Each cylinder of a small high-pressure pump has a cartridge at its inlet and outlet, either a check valve or an open one of the same size. A bushing holds the cartridge on its seat and connects the capillary.

Depths are from the pump block's outer face, along the bushing's axis:

- Thread in the block: M10 x 1, 12 deep.
- Cartridge: 6 mm across and 10 long, with its inner end at depth 13.5 and its outer end at 3.5. The bushing must bear on it, and on nothing else.
- Outside: a 10-32 coned port for 1/16 inch capillary, 10.5 deep to the tube's seat.
- The next bushing is 21 mm away; a spanner must fit.
- Liquid: salt buffers, dilute acid and 1 M caustic at 200 bar.
- 1,200 a year.

At 200 bar the cartridge pushes back with 28.3 mm² x 20 MPa = 565 N, and the bushing is wetted by everything the pump delivers. Glass-filled PPS withstands the acid and caustic, and is stiff enough to keep the cartridge tight. It is turned from rod; the hexagon and port follow on the mill.

A 6.1 mm bore, 7 mm deep, guides the cartridge and ends in a flat seat. With the cartridge clamped, the hexagon's underside stands 0.5 mm off the block, so all the force goes into the seal. The wall round this bore is the weakest section: 565 N over about 31 mm² is 18 MPa.

The port needs 10.5 mm of depth, so it starts in an 8.5 mm high head and reaches 2 mm below it. A 1 mm passage, 2 mm long, joins it to the cartridge. The hexagon is 13 mm across flats, with corners turned to 14.5 mm, and leaves 6.5 mm to its neighbour. A relief under the head gives the thread a clean end.

The part in OpenSCAD (millimetres):

```openscad
// Port bushing. z = 0 is the hexagon's underside, 0.5 mm outside the block's face, and z points out of the block.

$fn = 96;
eps = 0.01;

PORT = 4.83;  // capillary ports, 10-32 UNF
PORT_DEPTH = 5.5;
PORT_BORE = 6.7;
PORT_FLOOR = 10.5;
PASSAGE = 1;
// the standard 10-32 coned port
CONE_D = 4.05;
CONE_ANGLE = 40;
TUBE_SEAT = 1.65;
CONE_END = 2;  // the cone is milled down to its cutter's diameter, and ends in a short relief for the fitting's tip
HEAD_H = 42;
INLAY_FLAT = 7.5;
BUSHING_H = 8.5;
BUSHING_THREAD = 11;
BUSHING_AF = 13;
CARTRIDGE_D = 6;
CARTRIDGE_L = 10;
BUSHING_AT = HEAD_H / 2 + 0.5;  // it bears on its cartridge, and stays clear of the block
BUSHING_RELIEF = [8.5, -2];  // diameter and lower end

// How far under a port's mouth its cone has this diameter.
function cone_depth(d) = PORT_BORE + (CONE_D - d) / 2 / tan(CONE_ANGLE / 2);

// A body of revolution about z, from its [diameter, z] corners.
module turned(outline) {
    rotate_extrude()
        polygon([for (p = outline) [p[0] / 2, p[1]]]);
}

// 10-32 UNF coned port for 1/16 inch capillary: thread, the cone that closes the fitting's nose on the tube, the tube's seat, and the passage.
// Its mouth is at z = 0.
module port(depth) {
    relief_end = round(cone_depth(TUBE_SEAT) * 10) / 10;
    turned([
        [0, eps],
        [PORT, eps],
        [PORT, -PORT_DEPTH],
        [CONE_D, -PORT_DEPTH],
        [CONE_D, -PORT_BORE],
        [CONE_END, -cone_depth(CONE_END)],
        [CONE_END, -relief_end],
        [TUBE_SEAT, -relief_end],
        [TUBE_SEAT, -PORT_FLOOR],
        [PASSAGE, -PORT_FLOOR],
        [PASSAGE, -depth - eps],
        [0, -depth - eps]
    ]);
}

corners = 14.5;
relief = BUSHING_RELIEF[0];
low = BUSHING_RELIEF[1];
seat = INLAY_FLAT + CARTRIDGE_L - BUSHING_AT;

module bushing() {
    difference() {
        intersection() {
            turned([
                [0, -BUSHING_THREAD],
                [relief, -BUSHING_THREAD],
                [10, 0.75 - BUSHING_THREAD],
                [10, low],
                [relief, low],
                [relief, 0],
                [corners, 0],
                [corners, BUSHING_H - 1],
                [corners - 2, BUSHING_H],
                [0, BUSHING_H]
            ]);
            translate([0, 0, -BUSHING_THREAD - 1])
                linear_extrude(BUSHING_THREAD + BUSHING_H + 2)
                    circle(r = BUSHING_AF / 2 / cos(30), $fn = 6);
        }
        translate([0, 0, -BUSHING_THREAD - eps])
            cylinder(d = CARTRIDGE_D + 0.1, h = BUSHING_THREAD + seat + eps);
        translate([0, 0, BUSHING_H])
            port(BUSHING_H - seat);
    }
}

bushing();
```
